Our reception robot moves its mouth while it talks. Design the lower jaw, one a year, painted like the head.

Datum is the axis through the ears. The head is a ball of 264 mm, centred on that axis and cut flat 119.5 mm each side of the middle. Ahead of the ears it ends level with the axis, except for a disc of 84 mm round each pivot. The jaw swings down from 0 to 20 degrees about the axis. On the left a servo horn ends 120 mm from the middle, with four M3 holes on a 14 mm circle; on the right a bearing pin ends at the same distance, with two M3 holes on that circle. A round ear cap, 92 mm across, must snap on over each side; its hooks spring into an 84 mm bore, 3 to 5.5 mm out from the horn's face.

The neck moves inside, so leave the jaw open underneath. The servo is rated at 1.1 N m and stalls at 3.2 N m; above the rated current its board takes the command back. Keep it light, and safe for a finger.

The jaw has to wrap a ball, carry two pivots and hold two snap-on caps. Sintered PA12 makes that in one piece; moulding would need a tool with side slides for a single part.

It is a U-shaped band with a 3 mm wall, open above and below, which gives the neck its room. Each end is a ring of 112 mm diameter and 8 mm thickness round the ear. A 3 mm web across it lies on the horn or pin, 0.5 mm clear of the head's flat side. Both webs have four 3.4 mm holes.

The ring's 84 mm bore has a groove, 1.4 mm deep, for the cap's hooks, and the cap then hides the screws. A thicker arc, on the front and lower part of the ring, joins it to the cheek.

The chin lies about 145 mm from the axis, so at its rated torque the servo closes it with 1.1 / 0.145 = 7.6 N. At the corner of the mouth, 56 mm from the axis, that is 1.1 / 0.056 = 20 N, and for a moment, at stall, 3.2 / 0.056 = 57 N. A finger bears that too: ISO/TS 15066 allows 140 N on it. Shut, the jaw still leaves 24 mm under the head's edge.

The part in build123d (millimetres):

```python
"""Jaw."""

import math
from bisect import bisect
from functools import cache
from build123d import *

WALL = 3
EAR_RING_R = 56
JAW_ROWS = ((-102, 74, 102), (-90, 91, 115), (-71, 108, 127), (-48, 122, 133), (-24, 129, 134))  # depth, half width, reach forward
CLEAR = {3: 3.4, 4: 4.5, 5: 5.5, 6: 6.6, 8: 9, 12: 13.5}  # ISO 273 medium
HORN_PCD = 14
EAR_X, EAR_T, EAR_SEAT = 120, 8, 42


def sin(a):
    return math.sin(math.radians(a))


def cos(a):
    return math.cos(math.radians(a))


def steps(a, b, count):
    return [a + (b - a) * k / count for k in range(count + 1)]


@cache
def batten(rows):
    """A fair curve through the rows of a table: a function of the first column that gives the others."""
    keys, values = [r[0] for r in rows], [r[1:] for r in rows]
    h = [b - a for a, b in zip(keys, keys[1:])]
    bend = [[0.0] * len(values[0]) for _ in rows]
    for _ in range(40):
        for i in range(1, len(rows) - 1):
            bend[i] = [(6 * ((c - b) / h[i] - (b - a) / h[i - 1]) - h[i - 1] * p - h[i] * q) / (2 * (h[i - 1] + h[i])) for a, b, c, p, q in zip(*values[i - 1:i + 2], bend[i - 1], bend[i + 1])]

    def at(key):
        i = min(max(bisect(keys, key) - 1, 0), len(h) - 1)
        t = (key - keys[i]) / h[i]
        return [a + (b - a) * t - h[i] ** 2 / 6 * t * (1 - t) * ((2 - t) * p + (1 + t) * q) for a, b, p, q in zip(values[i], values[i + 1], bend[i], bend[i + 1])]
    return at


def oval(a, n):
    """A point of the unit oval at a degrees from the front; n: 2 is an ellipse, more is fuller."""
    r = (abs(sin(a)) ** n + abs(cos(a)) ** n) ** (-1 / n)
    return r * sin(a), -r * cos(a)


def ring(z, x0, x1, y0, y1, n):
    points = [((x0 + x1 + (x1 - x0) * p) / 2, (y0 + y1 + (y1 - y0) * q) / 2, z) for p, q in (oval(a, n) for a in steps(-90, 255, 23))]
    return Face(Wire([Edge.make_spline(points, periodic=True, parameters=list(range(25)))]))


@cache
def limb(rows, n, wall=0, closed=(False, False)):
    """A solid along z through rows (z, x0, x1, y0, y1); with wall, the room inside it, which runs past an end that isn't closed."""
    rows = [list(r[:5]) for r in rows]
    if wall:
        near = [(rows[max(k - 1, 0)], rows[min(k + 1, len(rows) - 1)]) for k in range(len(rows))]
        rows = [[r[0], *(r[i] + wall * min(math.hypot(1, (b[i] - a[i]) / (b[0] - a[0])), 1.3) * (1 if i % 2 else -1) for i in range(1, 5))] for r, (a, b) in zip(rows, near)]
        rows[0][0] += wall if closed[0] else -1
        rows[-1][0] -= wall if closed[1] else -1
    run = [0]
    for a, b in zip(rows, rows[1:]):
        run.append(run[-1] + math.hypot(b[0] - a[0], max(abs(q - p) for p, q in zip(a[1:], b[1:]))))
    line = batten(tuple((s, *r) for s, r in zip(run, rows)))
    return Solid.make_loft([ring(*line(s), n).outer_wire() for s in steps(0, run[-1], max(round(run[-1] / 18), 12))])


CUT, KEEP = Mode.SUBTRACT, Mode.INTERSECT
FAR = 600
SIDE = Plane.YZ


def at(origin, z_dir, x_dir):
    return Plane(origin, x_dir, z_dir).location


def circle_of(d, count=4, start=45):
    return [(d / 2 * cos(start + 360 * k / count), d / 2 * sin(start + 360 * k / count)) for k in range(count)]


def rounds(d, z0, z1, points=((0, 0),), mode=Mode.ADD, on=Location()):
    add([on * Solid.make_cylinder(d / 2, z1 - z0, Plane((x, y, z0))) for x, y in points], mode=mode)


def holes(d, z0, z1, points=((0, 0),), on=Location()):
    rounds(d, z0, z1, points, CUT, on)


def turned(profile, mode=Mode.ADD, on=Location()):
    """Revolves a profile of (radius, z) about z."""
    add(on * Solid.revolve(Face(Wire.make_polygon([(r, 0, z) for r, z in profile])), 360, Axis.Z), mode=mode)


rows = tuple((z, -half, half, -reach, reach) for z, half, reach in JAW_ROWS)
with BuildPart() as jaw:
    add(limb(rows, 2))
    add(limb(rows, 2, WALL), mode=CUT)
    with BuildSketch(SIDE):
        Polygon((-FAR, 0), (-140, -94), (-60, -79), (-20, -67), (16, -52), (0, 0), align=None)
        Circle(EAR_RING_R - 4, mode=CUT)
    extrude(amount=FAR, both=True, mode=KEEP)
    for s in (1, -1):
        ear = at((s * EAR_X, 0, 0), (s, 0, 0), (0, 0, 1))
        with BuildSketch(SIDE.offset(s * (EAR_X + 1))):  # joins the ring to the cheek
            Circle(EAR_RING_R - 0.5)
            Circle(EAR_RING_R - 7, mode=CUT)
            Polygon((-FAR, -25), (-FAR, -FAR), (18, -FAR), (18, -25), align=None, mode=KEEP)
        extrude(amount=-s * 7)
        r = EAR_RING_R
        turned([(0, 0), (r, 0), (r, EAR_T - 4), (r - 1.5, EAR_T - 1.2), (r - 4, EAR_T), (EAR_SEAT + 0.8, EAR_T), (EAR_SEAT, EAR_T - 1.4), (EAR_SEAT, WALL + 2.5), (EAR_SEAT + 1.4, WALL + 2.5), (EAR_SEAT + 1.4, WALL), (0, WALL)], on=ear)
        holes(CLEAR[3], 0, WALL, circle_of(HORN_PCD), ear)

result = jaw.part
```
